- Job: two of these hold a plastic guide block between them, in front of a robot's tower rail. A rod of the sliding hopper runs through the block.
- Datum: a point on the rail's centre line, 92.5 mm up from the rail's lower end. First number up the rail, second forward from it.
- Rail: 25 mm square tube with M5 bolts at (20, 0) and (45, 0).
- Block: 25 mm thick, as wide as the rail, and 50 mm long, with its pointed front about 73 mm forward. M5 bolts at (18.2, 29.7), (46.2, 29.2) and (32.8, 64.4).
- The rod's axis passes at (32.5, 46.4) and is 1 degree off the rail's direction, so the block sits turned by that much.
- Load: if the lowered hopper is struck, up to 1 kN on the block, fore and aft, shared by the pair.
- Needed: 4 a year, for both sides of both rails.

Rail and block are both 25 mm wide, so two flat plates can clamp them from either side with no bends or packing. I cut them by laser from 5 mm 6061-T6.

The rod's 1 degree is built into the hole pattern. The two rail holes lie on the rail's line, and the three block holes are turned by 1 degree. Nobody has to set the angle at assembly, and the plate still works on either face of the rail.

The plate is 49 mm wide and follows the block's five-sided outline to a rounded point, so the front bolt has metal round it and no corner sticks out to catch a ball or a cloth.

Half of the 1 kN goes through each plate. Across the two rail holes there is (49 - 11) x 5 = 190 mm² of metal, so 2.6 MPa. Each bolt presses on its hole with 250 / 25 = 10 MPa. All five holes are 5.5 mm.

CAD program (FreeCAD, mm):

```python
"""Lower guide plate, drawn from the brief's datum: x runs up the rail and y to the rear, so distances forward are negative."""

import math
import FreeCAD as App
import Part
from FreeCAD import Vector

TUBE = 25
HALF = TUBE / 2
M5_HOLE = 5.5
SLOPE = 59
TOWER_T = 5
BOLT_PITCH = 25
GUIDE_S = (32.5, 392.5)
CARRIAGE_T = -47
CARRIAGE_SLOPE = 58
BLOCK_BOLTS = [(-14, 17), (14, 17), (0, -18)]


def pair(middle):
    return middle - BOLT_PITCH / 2, middle + BOLT_PITCH / 2


CARRIAGE = App.Placement(Vector(0, CARRIAGE_T, 0), App.Rotation(Vector(0, 0, 1), SLOPE - CARRIAGE_SLOPE))


def outline(corners):
    """A face through corners (x, y, radius)."""
    ends = []
    for k, (x, y, r) in enumerate(corners):
        here = Vector(x, y, 0)
        back, on = ((Vector(*corners[j % len(corners)][:2], 0) - here).normalize() for j in (k - 1, k + 1))
        half = back.getAngle(on) / 2
        run = r / math.tan(half)
        ends.append((here + back * run, here + (back + on).normalize() * (r / math.sin(half) - r), here + on * run))
    edges = []
    for (a, b, c), (d, _, _) in zip(ends, ends[1:] + ends[:1]):
        if (a - c).Length > 1e-6:
            edges.append(Part.Arc(a, b, c).toShape())
        if (c - d).Length > 1e-6:
            edges.append(Part.LineSegment(c, d).toShape())
    return Part.Face(Part.Wire(edges))


def holes(spots, d):
    """Cylinders for round holes through the plate."""
    return [Part.makeCylinder(d / 2, TOWER_T + 2, Vector(x, y, -1)) for x, y in spots]


PAD = BOLT_PITCH - 0.5
s = GUIDE_S[0]


def spot(c, d):
    """The first two coordinates of a point of the carriage in the plate's frame."""
    p = CARRIAGE.multVec(Vector(s + c, d, 0))
    return p.x, p.y


shoulder, tip = spot(0, -12)[1], spot(0, -29)[1]
profile = outline([(s + PAD, shoulder, 4), (s + PAD, HALF, 3), (s - PAD, HALF, 3), (s - PAD, shoulder, 4), (s, tip, 10)])
plate = profile.extrude(Vector(0, 0, TOWER_T))
plate = plate.cut(holes([(a, 0) for a in pair(s)] + [spot(*bolt) for bolt in BLOCK_BOLTS], M5_HOLE))

result = plate
Part.show(result)
```
